A centrifugal clutch couples a small two-stroke to a helicopter's belt drive. This part is the driven side: the shoes press outward into it, and it carries the belt pulley.

Datum: its open mouth, z along the shaft.

- Shoes: 54 mm across when thrown out, from z = 1 to 13. A friction liner 1 mm thick and 14 mm long is glued in around them.
- The crank's screw head reaches z = 13.8.
- Housing around it: 63 mm bore up to z = 21, then a 20 mm hole.
- Two ball bearings 12 × 24 × 6 mm, at z = 23 to 29 and 57 to 63.
- Between them sits a stack of pulley and flanges with 12 mm bores. An M5 set screw holds the pulley at z = 43.
- An M5 screw and washer clamp the stack from the far end.
- 3.8 N m peak at 11,200 rpm; the shoes slip and heat it at each start.
- 40 a year.

Cup and shaft are one piece, so the rim can't run out of true with its bearings. It is turned from C45 steel, which stands the heat of slipping shoes and takes a thread in its end.

The cup is bored 56.05 mm, for the shoes and 1 mm of liner all round, and 16 mm deep to clear the crank's screw. Its outside is 60 mm. The wall of 2 mm leaves 1.5 mm to the housing, and at 34 m/s the rim's own pull is only about 9 MPa. The floor is 3 mm thick.

A 15.5 mm shoulder, 4 mm long, meets the first bearing's inner ring at z = 23. The 12 mm shaft sees 11 MPa in torsion at 3.8 N m. It ends at 62.8 mm, 0.2 mm inside the last bearing, so the end screw clamps the stack and not the shaft. A flat 0.5 mm deep at z = 43 takes the set screw, so its burr can't jam the pulley. The steel is blackened.

The model, in CadQuery:

```python
"""Clutch drum."""

import cadquery as cq

MAIN_BELT_W = 20
PULLEY_Z = 547
ENGINE_Z = 512
CLUTCH_D = 54
LINER_T = 1
BRIDGE_Z = 572
PITCHES = {5: 0.8}
EDGE = 0.3

FLAT = 0.5  # depth of the flats that set screws bear on

DRUM_Z, DRUM_DEPTH = ENGINE_Z + 3, 16
DRUM_STEPS = [(CLUTCH_D + 6, DRUM_DEPTH + 3), (15.5, 4), (12, BRIDGE_Z + 5.8 - DRUM_Z - DRUM_DEPTH - 7)]
(rim_d, rim_l), (collar_d, collar_l), (shaft_d, shaft_l) = DRUM_STEPS

# Steps from z = 0, with the outer edges chamfered
drum = (
    cq.Workplane("XY")
    .circle(rim_d / 2).extrude(rim_l)
    .edges("%CIRCLE").chamfer(EDGE)
    .faces(">Z").workplane().circle(collar_d / 2).extrude(collar_l)
    .faces(">Z").edges().chamfer(EDGE)
    .faces(">Z").workplane().circle(shaft_d / 2).extrude(shaft_l)
    .faces(">Z").edges().chamfer(EDGE)
)

# A fitting bore with a lead-in
drum = (
    drum.faces("<Z").workplane().hole(CLUTCH_D + 2 * LINER_T + 0.05, DRUM_DEPTH)
    .faces("<Z").edges(cq.selectors.RadiusNthSelector(0)).chamfer(0.4)
)

# A blind coarse thread, with its core drilled three pitches deeper
drum = (
    drum.faces(">Z").workplane().hole(5, 10)
    .faces(">Z").workplane().hole(5 - PITCHES[5], 10 + 3 * PITCHES[5])
)

flat_z = PULLEY_Z + MAIN_BELT_W / 2 + 1 - DRUM_Z
flat = (
    cq.Workplane("XY")
    .box(shaft_d, 2 * shaft_d, 6, centered=(False, True, True))
    .translate((shaft_d / 2 - FLAT, 0, flat_z))
)

result = drum.cut(flat)
```
